Once a spotlight's adapter has been turned into its track, a finger-operated catch must stop it turning back, even when someone swings the lamp against its stop with 2.5 N·m. Measured from the adapter's axis and underside, the track's face is at z = 23.2 with a 14 mm slot and ledges 1.5 thick; the box has a floor at 2, a lid underside at 20 and a top at 23, a notch through the lid's end 14.1 wide from x = 13.55 outward, an end wall whose outside is at x = 19 with an opening 10.8 wide at the bottom and 11.3 at the top, and guides for rails lying between x = 15.05 and 17 and 14.1 across. A Ø4 spring at x = 14.6 pushes up with 3 N, rising to 5.6 N after 4.5 of travel. Indoor use, 100,000 a year.

I make the catch in one piece from flame-retardant polycarbonate: a finger pad in the wall's opening, two rails inside, and a tip that joins them and stands in the slot.

The tip is 13.6 wide, which leaves 0.2 a side in the slot and 0.25 in the lid's notch, so the adapter can rock 0.45 a side at the tip. Its flanks are thickened to 3 mm, because they take the twist: 2.5 N·m at 15.3 mm is 163 N, or 36 MPa on 3 × 1.5 of ledge. The tip rises to z = 27, and a 4.5 stroke brings it to 22.5, below the box's top.

An arm 1.8 thick sits over the spring, with cheeks to keep the coil in place. The arm stops under the lid, and the rails stop on the floor. The pad is 10.5 wide with three ribs 0.8 proud, for a finger pulling down. Behind the pad everything is open to the mould's other half, so no slide is needed.

CAD program (CadQuery, mm):

```python
"""Latch. In the body's frame, at the top of its stroke."""

import math

import cadquery as cq

BODY_H = 23
DRAFT = 0.6
PLAY = 0.25
FLOOR = 2
LID_T = 3
LID_Z = BODY_H - LID_T
PAD_W, PAD_FACE, PAD_BOTTOM, PAD_TOP = 10.5, 19.7, 0.5, 24.5
GRIP_W, GRIP_H, GRIP_PROUD, GRIP_FIRST, GRIP_PITCH, GRIPS = 9, 1.6, 0.8, 3, 8, 3
STROKE, TIP_H, TIP_T, TIP_RIB = 4.5, 4, 3, 2
RAIL_X, RAIL_T, RAIL_W, TIP_W, TIP_LEAD = 16.8, 1.5, 2.8, 13.6, 1  # the tip fills the track's slot
ARM_L, ARM_W, ARM_T, ARM_CHEEK = 5.2, 8.4, 1.8, 2
SPRING_D = 4

back, arm_z = cq.Plane.named("YZ", (RAIL_X, 0, 0)), LID_Z - ARM_T
foot = (True, False)


def arm_outline(inset):
    """Outline of the arm around the spring's seat, drawn in by inset."""
    side, seat = ARM_W / 2 - inset, SPRING_D / 2 + PLAY + inset
    bottom, top = arm_z - ARM_CHEEK + inset, LID_Z - inset
    return [
        (-side, bottom),
        (-seat, bottom),
        (-seat, arm_z + inset),
        (seat, arm_z + inset),
        (seat, bottom),
        (side, bottom),
        (side, top),
        (-side, top),
    ]


pad = (
    cq.Workplane(back)
    .center(0, (PAD_BOTTOM + PAD_TOP) / 2)
    .placeSketch(cq.Sketch().rect(PAD_W, PAD_TOP - PAD_BOTTOM).vertices().fillet(0.6))
    .extrude(PAD_FACE - RAIL_X, taper=1)
)
grips = (
    cq.Workplane("YZ", origin=(PAD_FACE, 0, 0))
    .pushPoints([(0, GRIP_FIRST + i * GRIP_PITCH) for i in range(GRIPS)])
    .rect(GRIP_W, GRIP_H)
    .extrude(GRIP_PROUD, taper=15)
)

# Two rails, joined by the tip that stands in the track
gap = (
    cq.Workplane(back)
    .moveTo(0, FLOOR + STROKE)
    .rect(TIP_W - 2 * RAIL_W, arm_z - FLOOR - STROKE, centered=foot)
    .extrude(-RAIL_T)
)
rails = (
    cq.Workplane(back)
    .moveTo(0, FLOOR + STROKE)
    .rect(TIP_W, BODY_H + TIP_H - FLOOR - STROKE, centered=foot)
    .extrude(-RAIL_T)
    .edges("|X and >Z")
    .chamfer(TIP_LEAD)
    .cut(gap)
)

# Ribs that widen the tip's flanks, which take the turning load
ribs = (
    cq.Workplane(back)
    .pushPoints([(side * (TIP_W - TIP_RIB) / 2, LID_Z) for side in (-1, 1)])
    .rect(TIP_RIB, LID_T + TIP_H - TIP_LEAD, centered=foot)
    .extrude(-TIP_T)
)

# Arm with a seat for the spring
arm = (
    cq.Workplane(back)
    .polyline(arm_outline(0))
    .close()
    .workplane(offset=-ARM_L)
    .polyline(arm_outline(ARM_L * math.tan(math.radians(DRAFT))))
    .close()
    .loft(ruled=True)
)

result = pad.union(grips).union(rails).union(ribs).union(arm)
```
